Fitters reach the cables inside a robot's elbow through a round opening. Design what closes it.

1. The opening is bored 44 H7, 14 mm deep, with a 0.5 mm chamfer at its mouth, in a flat boss about 61 mm across.
2. It opens within seconds and has no loose screws that could fall into the joint.
3. It stays shut while the elbow swings, and keeps out dust and splashes.
4. Nothing presses on it from inside.
5. It may stand up to 5 mm above the boss, and not wider than the boss.

300 are needed a year.

With no pressure behind it, the closure can hold by friction alone, and the ring that seals can also do the holding. So this is a plain plug with one O-ring groove, turned from 6061-T6 bar.

The body is 43.94 mm across and goes 9 mm into the 44 mm bore. Its groove is 3.3 mm wide, with a floor 40 mm across, for a 2.5 mm cord. The cord has 2 mm of room, so it is squeezed by 20%, which both seals and grips.

A plug that grips needs a way out. The rim is 60 mm across, but it stands on a heel only 52 mm across and 1 mm high. That leaves a slot 4 mm deep all round, where a flat blade gets under the rim from any side. The rim itself is 2 mm thick, so the plug stands 3 mm above the boss.

The model, in build123d:

```python
"""Hatch plug."""

from types import SimpleNamespace as Sizes
from build123d import *

LEAD_IN = 0.5  # chamfer on the plug's outer edges
PLAY = 0.03  # gap between plug and bore, on each side


def stepped(start, *steps, inside=False, edge=LEAD_IN):
    """The (radius, z) corners of a turned outside or inside, from (diameter, z where it ends) steps; every sharp edge is chamfered."""
    corners, way = [], -1 if inside else 1
    for k, (d, end) in enumerate(steps):
        r, begin = d / 2, steps[k - 1][1] if k else start
        proud = [not 0 <= j < len(steps) or way * (d - steps[j][0]) > 2 * edge for j in (k - 1, k + 1)]
        corners += [(r - way * edge, begin), (r, begin + edge)] if proud[0] else [(r, begin)]
        corners += [(r, end - edge), (r - way * edge, end)] if proud[1] else [(r, end)]
    return list(dict.fromkeys(corners))


O_RING_GROOVE = (2, 3.3)
HATCH = Sizes(d=60, well=44, y=-100, z=62, x=57, depth=9, ring_at=-4.5, heel=52)  # an O-ring holds the plug, and a blade gets under its rim beyond the heel
HATCH_OUTSIDE = stepped(-HATCH.depth, (HATCH.well - 2 * PLAY, 0), (HATCH.heel, 1), (HATCH.d, 3))


def polygon(corners, plane=Plane.XY):
    """A sketch through (u, v) corners; a third number rounds that corner."""
    with BuildSketch(plane) as sketch:
        Polygon(*(c[:2] for c in corners), align=None)
        for u, v, radius in (c for c in corners if len(c) == 3):
            fillet(sketch.vertices().sort_by_distance((u, v, 0))[0], radius)
    return sketch.sketch


def turned(corners, face=Plane.XY, mode=Mode.ADD):
    """Revolves (radius, height) corners about the normal of face."""
    half = Plane(face.origin, x_dir=face.x_dir, z_dir=-face.y_dir)
    revolve(polygon(corners, half), Axis(face.origin, face.z_dir), mode=mode)


def solid_of(outside, inside=None):
    """The whole section of a turned piece."""
    return [*outside, *(inside[::-1] if inside else [(0, outside[-1][1]), (0, outside[0][1])])]


def drill(*patterns):
    for holes in patterns:
        with BuildPart() as bit:
            turned(holes.section())
        with Locations(*holes.places()):
            add(bit.part, mode=Mode.SUBTRACT)


def o_ring_groove(d, middle, groove=O_RING_GROOVE):
    (depth, width), r = groove, d / 2
    turned([(r - depth, middle - width / 2), (r, middle - width / 2), (r, middle + width / 2), (r - depth, middle + width / 2)], mode=Mode.SUBTRACT)


def lathed(outside, inside=None, *patterns):
    """A turned piece with its holes."""
    with BuildPart() as part:
        turned(solid_of(outside, inside))
        drill(*patterns)
    return part.part


with BuildPart() as part:
    add(lathed(HATCH_OUTSIDE))
    o_ring_groove(HATCH.well, HATCH.ring_at)

result = part.part
```
